A curtain robot's gearmotor lies inside its hollow drive wheel. This part holds the motor there and carries the wheel's rear bush. Datum: the wheel's axis, y backward; mm.

- Gearmotor: gearbox 16 across, front face at y = -8, pilot 6 × 1, two M2 holes 11 apart; 0.29 N m peak when it drives, and up to 0.45 N m when the robot is dragged by hand, before the tyre slips. It goes in from behind.
- Wheel: 30 across, y = -15.5 to 11.4. Its bore is 23.8 at the rear and 23.3 at y = -8; its inner floor is at y = -11.3.
- Rear bush: bore 19.4, 3.8 long, flange against y = 12.4; 12.5 N.
- Front shell: two bosses, 3.8 across at their tips, at x = ±16.9, z = -7.9, y = -9, for 1.7 mm screws driven from behind.
- Rear shell: two 3.9 pegs reach y = 11.2 in line with the bosses.
- Two motor leads, 1.1 thick, pass forward under the tyre and must never touch it.
- Battery pack: below the wheel, top at z = -18.9, y = -4.4 to 14.4.
- 100,000 a year.

Only the rear of the wheel is open, so the part is a cup that enters from there, with a flange outside that carries everything else. PC-ABS stays stiffer than ABS beside a warm motor, and it moulds in one piece.

The cup's wall is 1.2 to 1.5 mm and runs clear of the drum. Its 1.2 mm floor takes the pilot and two screws. The bush's seat, 19.5 across, is without draft.

Two legs, 6 mm across, reach forward to the bosses and pass the tyre by 0.7 mm. They are hollow, so screws and driver go in from behind and the rear pegs fit the same bores. Shallow sockets at their ends centre on the bosses. The highest torque, when the robot is dragged by hand, loads each leg with 450 / 33.8 = 13.3 N.

A curved guard, 1.6 thick at its root and 0.9 at its front end, runs at least 0.6 below the tyre. Under it, a groove narrows from 1.4 to 1.0 mm and grips the leads; a mould slide forms it.

The model, in CadQuery:

```python
"""Motor cradle. A cup that holds the gearmotor inside the drum; its flange is the wheel's rear cheek, and carries two legs and the guard."""

import math
import cadquery as cq

DRAFT = 0.7  # degrees
ROOT = 0.5
BOSS_D = 3.8
SCREW_HOLE = 2
WHEEL_Z = 100.2
WHEEL_Y = (-15.5, 11.4)
CHEEK_D = 29.4
BUSH_LONG = 3
BUSH_FLANGE = 0.8
MOTOR_Y = -8
MOTOR_PILOT = (6, 1)
MOTOR_HOLES = [(s * 5.5, 0) for s in (-1, 1)]
MOTOR_THREAD = (2, 3.6)
CRADLE_D, CRADLE_BORE, CRADLE_FLOOR, CRADLE_Y = 19.5, 16.6, 1.2, (12.4, 14.2)
EARS = [(s * 16.9, -7.9) for s in (-1, 1)]  # from the wheel's axis; the gate's scar on one clears the shell
LEG_D = 6
LEG_BORE = 4.1
LEG_Y = -9
LEG_SEAT = 0.6
GUARD_R, GUARD_ANGLE = (15.6, 17.2), 32  # between the tyre and the leads
LEAD_X = 6.3
LEAD_Z = 83
LEAD_D = 1.1
RAIL_WIDE = 3.8
RAIL_END = -5


def across(at):
    return cq.Workplane("XZ", origin=(0, at, 0))


def boss(start, end, d, spots=((0, 0),), draft=DRAFT):
    """Round bosses or holes, d across at start."""
    return across(start).pushPoints(list(spots)).circle(d / 2).extrude(start - end, taper=draft)


def pad(start, end, us, vs, draft=DRAFT):
    """A rib or pocket that spans us by vs at start."""
    return (
        across(start)
        .center(sum(us) / 2, sum(vs) / 2)
        .rect(abs(us[1] - us[0]), abs(vs[1] - vs[0]))
        .extrude(start - end, taper=draft)
    )


def about(middle, size):
    return middle - size / 2, middle + size / 2


def narrowing(length, draft):
    return length * math.tan(math.radians(draft))


def under_wheel():
    """The sector that the guard covers."""
    reach = 2 * GUARD_R[1]
    half = reach * math.tan(math.radians(GUARD_ANGLE))
    corners = [(0, 0), (-half, -reach), (half, -reach)]
    face, back = CRADLE_Y
    cheek = across(face).polyline(corners).close().extrude(face - back, taper=1)
    guard = across(face).polyline(corners).close().extrude(face - WHEEL_Y[0], taper=DRAFT)
    return cheek.union(guard)


def lead_groove():
    """Takes the motor's two leads, one over the other, and narrows until it grips them."""
    middle = LEAD_Z - WHEEL_Z
    return pad(CRADLE_Y[1], RAIL_END, about(LEAD_X, LEAD_D + 0.3), (middle - 3, middle + LEAD_D + 0.2), 0.55)


face, back = CRADLE_Y
rail = (LEAD_Z - LEAD_D - 0.2 - WHEEL_Z, LEAD_Z + LEAD_D + 1 - WHEEL_Z)
rim = narrowing(back - face, 1)

# the guard, with the part of the flange that it hangs from
thin = narrowing(face - WHEEL_Y[0], DRAFT)
inner = CHEEK_D / 2 - 2
guard = (
    cq.Workplane("XY")
    .polyline(
        [
            (inner, face),
            (GUARD_R[0], face),
            (GUARD_R[0] + thin, WHEEL_Y[0]),
            (GUARD_R[1] - thin, WHEEL_Y[0]),
            (GUARD_R[1], face),
            (GUARD_R[1] - rim, back),
            (inner, back),
        ]
    )
    .close()
    .revolve(360, (0, 0, 0), (0, 1, 0))
    .edges("%CIRCLE")
    .edges(cq.selectors.RadiusNthSelector(1))
    .fillet(ROOT)
    .intersect(under_wheel())
)

# flange
cradle = boss(face, back, CHEEK_D, draft=1).union(guard)
for ear in EARS:
    wide = LEG_D + 0.1
    long = math.hypot(*ear) / 2 + wide
    cradle = cradle.union(
        cq.Workplane(cq.Plane((0.75 * ear[0], face, 0.75 * ear[1]), (ear[0], 0, ear[1]), (0, 1, 0)))
        .slot2D(long, wide)
        .workplane(offset=back - face)
        .slot2D(long - 2 * rim, wide - 2 * rim)
        .loft(ruled=True)
    )
cradle = cradle.union(pad(face, back, about(LEAD_X, RAIL_WIDE + 0.2), (rail[0] - 0.1, rail[1] + 0.1), draft=1))

# cup
seat = face - BUSH_LONG - BUSH_FLANGE
cradle = (
    cradle.union(boss(face, face - BUSH_FLANGE - 0.2, CRADLE_D + 0.14, draft=5))
    .edges(cq.selectors.NearestToPointSelector((0, face, 0)))
    .fillet(0.3)  # it clears the bush's chamfer
    .union(boss(face, seat + 0.1, CRADLE_D, draft=0))
    .union(boss(seat + 0.1, MOTOR_Y - CRADLE_FLOOR, CRADLE_D - 0.3, draft=1))
    .cut(boss(back, MOTOR_Y, CRADLE_BORE, draft=0.55))
    .edges(cq.selectors.NearestToPointSelector((0, MOTOR_Y, 0)))
    .fillet(ROOT)
    .cut(boss(MOTOR_Y, MOTOR_Y - CRADLE_FLOOR, MOTOR_PILOT[0] + 0.1, draft=0))
    .cut(boss(MOTOR_Y, MOTOR_Y - CRADLE_FLOOR, MOTOR_THREAD[0] + 0.2, MOTOR_HOLES, 0))
)

# legs
cradle = (
    cradle.union(boss(face, LEG_Y - LEG_SEAT, LEG_D, EARS, 0.65))
    .cut(boss(back, LEG_Y + CRADLE_FLOOR, LEG_BORE, EARS, 0.65))
    .cut(boss(back, back - 0.3, LEG_BORE + 0.5, EARS, 45))
    .cut(boss(LEG_Y - LEG_SEAT, LEG_Y, BOSS_D + 0.25, EARS, 12))
    .cut(boss(LEG_Y, LEG_Y + CRADLE_FLOOR, SCREW_HOLE, EARS, 0))
)

# rail for the leads
cradle = cradle.union(pad(face, RAIL_END, about(LEAD_X, RAIL_WIDE), rail, draft=0.55)).cut(lead_groove())

result = cradle
```
